The lever of a hand hoist turns this hub, which screws along the drive shaft and clamps the brake. Heights are from its friction face, in mm.

- Shaft: two-start right-hand square thread, 21 mm, lead 8, from 3.2 to 26.7.
- Below: a lining 70 mm across. The 38 mm boss inside it enters the hub by up to 3.5 as linings wear by 3.
- Clamping force 21 kN, torque 224 N m at proof load.
- Lever's eye: bore 67 from height 9.2 to 26.2, then 50.15 up to 35.8.
- Lever's pawl: a radial 10 mm rod at height 17.2. Its tip comes in to 27.9 radius and is 8.3 wide at 33 radius.
- Stop cam on the shaft, from height 27.7: core radius 11, with one lug to radius 16, 50 degrees wide. The hub unscrews 60 degrees, then stops.
- On its end: a ring and handwheel, three M4 screws on 21 radius.
- 2,000 a year.

Thread, ratchet teeth, lever bearing and clamp face all have to run true to one another, so I turn them as one piece from 42CrMo4 bar, mill the teeth and harden to 35 HRC. The journal is ground.

The flange is 70 mm across, like the lining. A recess of 39 mm, 4 mm deep, takes the boss and leaves a gap of 0.5 mm at full wear. At 3.5 mm deep it would leave none: the hub would land on the boss, the linings would lose their clamping force and the load could slip. The toothed part is 66 mm across inside the lever's 67 mm bore, and the 50 mm journal above it carries the lever.

Twelve slots, 8.4 mm wide, give the pawl a bite every 30 degrees. Their roots have a 2.6 mm radius to spare the corners, and the pawl's tip stops where that radius ends.

The top has a window for the stop cam. It spans 265 degrees: 50 for the lug, 60 for opening, 135 for 3 mm of wear at 8 mm lead, and 20 to spare at that end. It ends at 17 mm radius, which leaves metal for the three M4 threads. Taking up the thread's 0.15 mm play uses 7 of the spare degrees. Without them the lug would stop the hub at 2.85 mm of wear, and the brake would no longer clamp.

The part in CadQuery (millimetres):

```python
"""Brake hub. z runs up the shaft; the friction face, from which the brief's heights are taken, is at HUB_Z = 114.8."""

from math import cos, hypot, radians, sin
import cadquery as cq

POINT = 0.18  # a carbide drill's point, as a part of its diameter
BRAKE_R = 35
BOSS_R = 19
FLANGE_Z, FLANGE_T, DISC_T, RATCHET_T = 96, 6, 2.5, 7.8
RATCHET_Z = FLANGE_Z + FLANGE_T + DISC_T
HUB_Z = RATCHET_Z + RATCHET_T + DISC_T
THREAD_D = 21
LEAD = 8
STARTS = 2
THREAD_Z = 118
THREAD_GROOVE = 2
THREAD_PLAY = 0.3
CORE_R = 8.8
NUT_BORE = 18.4
HUB_LAG = -4
HUB_FLANGE_TOP, HUB_TEETH_TOP, HUB_TOP, HUB_RECESS = 122, 141, 151, 4  # the recess takes the flange's boss as the discs wear, with 0.5 to spare
HUB_R, HUB_TEETH, HUB_SLOT, HUB_SLOT_R, HUB_ROOT, HUB_JOURNAL = 33, 12, 8.4, 2.6, 25.3, 50
CAM_CORE_R = 11
CAM_R = 16
CAM_ANGLE = 50
CAM_TURN = 225
WINDOW_Z, CAM_ROOM, BRAKE_PLAY, BRAKE_WEAR = 140.5, 1, 60, 3  # the hub opens by so many degrees, and can follow so many mm of wear
WEAR_SPARE = 20  # degrees of window beyond the wear, as the thread's play uses some
WHEEL_SCREW_R = 21
WHEEL_TAP = 9
LEVER_Z = 124


def polar(r, angle):
    return r * cos(radians(angle)), r * sin(radians(angle))


def tapped(places, d, pitch, z, depth):
    """Tapped holes down from z, each with its core hole and the drill's point below the thread."""
    core = d - pitch
    end = z - depth - 3 * pitch
    hole = (
        cq.Workplane("XZ")
        .polyline([(0, z), (d / 2, z), (d / 2, z - depth), (core / 2, z - depth), (core / 2, end), (0, end - POINT * core)])
        .close()
        .revolve()
        .val()
    )
    return cq.Workplane("XY").pushPoints(places).eachpoint(lambda loc: hole.moved(loc))


def thread_grooves(r0, r1, width, z0, turns):
    """The brake thread's grooves, a turn each; the first begins on +x with its lower flank at z0."""
    turn = (
        cq.Workplane("XZ")
        .polyline([(r0, 0), (r1, 0), (r1, width), (r0, width)])
        .close()
        .sweep(cq.Wire.makeHelix(LEAD, LEAD, r0), isFrenet=True)
    )
    return [turn.translate((0, 0, z0 + LEAD * k / STARTS)) for k in range(STARTS * turns)]


NUT_GROOVE_Z = THREAD_Z - LEAD * (1.5 + HUB_LAG / 360) - THREAD_PLAY / 2
WHEEL_SCREWS = [polar(WHEEL_SCREW_R, a) for a in (60, 180, 300)]


def winged(core, r, start, end, corner, height):
    """A disc with a sector that stands out between those angles."""
    sector = (
        cq.Workplane("XY")
        .lineTo(*polar(r, start))
        .threePointArc(polar(r, (start + end) / 2), polar(r, end))
        .close()
        .extrude(height)
        .edges("|Z")
        .filter(lambda e: hypot(e.Center().x, e.Center().y) > core)
        .fillet(corner)
    )
    return cq.Workplane("XY").circle(core).extrude(height).union(sector)


LUG_SHUT = CAM_TURN + HUB_LAG  # where the stop cam's lug stands in the hub
WINDOW = (LUG_SHUT - CAM_ANGLE / 2 - BRAKE_PLAY, LUG_SHUT + CAM_ANGLE / 2 + 360 * BRAKE_WEAR / LEAD + WEAR_SPARE)


def hub_window():
    """The room in the hub's top, in which the stop cam works."""
    room = winged(CAM_CORE_R + CAM_ROOM, CAM_R + CAM_ROOM, *WINDOW, 2.1, HUB_TOP - WINDOW_Z)
    return room.translate((0, 0, WINDOW_Z))


journal = HUB_JOURNAL / 2
hub = (
    cq.Workplane("XZ")
    .polyline([(NUT_BORE / 2, HUB_Z), (BRAKE_R, HUB_Z), (BRAKE_R, HUB_FLANGE_TOP), (HUB_R, HUB_FLANGE_TOP), (HUB_R, HUB_TEETH_TOP), (journal, HUB_TEETH_TOP),
               (journal, HUB_TOP - 0.5), (journal - 0.5, HUB_TOP), (NUT_BORE / 2, HUB_TOP)])
    .close()
    .revolve()
)
for groove in thread_grooves(CORE_R, THREAD_D / 2 + THREAD_PLAY, THREAD_GROOVE + THREAD_PLAY, NUT_GROOVE_Z, 5):
    hub = hub.cut(groove)

slot = (
    cq.Workplane("XY", origin=(0, 0, LEVER_Z + 1))
    .box(16, HUB_SLOT, HUB_TEETH_TOP - LEVER_Z, centered=(True, True, False))
    .edges("|Z")
    .fillet(HUB_SLOT_R)
    .val()
)
slots = cq.Workplane("XY").polarArray(HUB_ROOT + 8, 0, 360, HUB_TEETH).eachpoint(lambda loc: slot.moved(loc))
recess = cq.Workplane("XY", origin=(0, 0, HUB_Z)).circle(BOSS_R + 0.5).extrude(HUB_RECESS)

hub = (
    hub.cut(slots)
    .cut(hub_window())
    .cut(recess)
    .cut(tapped(WHEEL_SCREWS, 4, 0.7, HUB_TOP, WHEEL_TAP))
)

result = hub
```
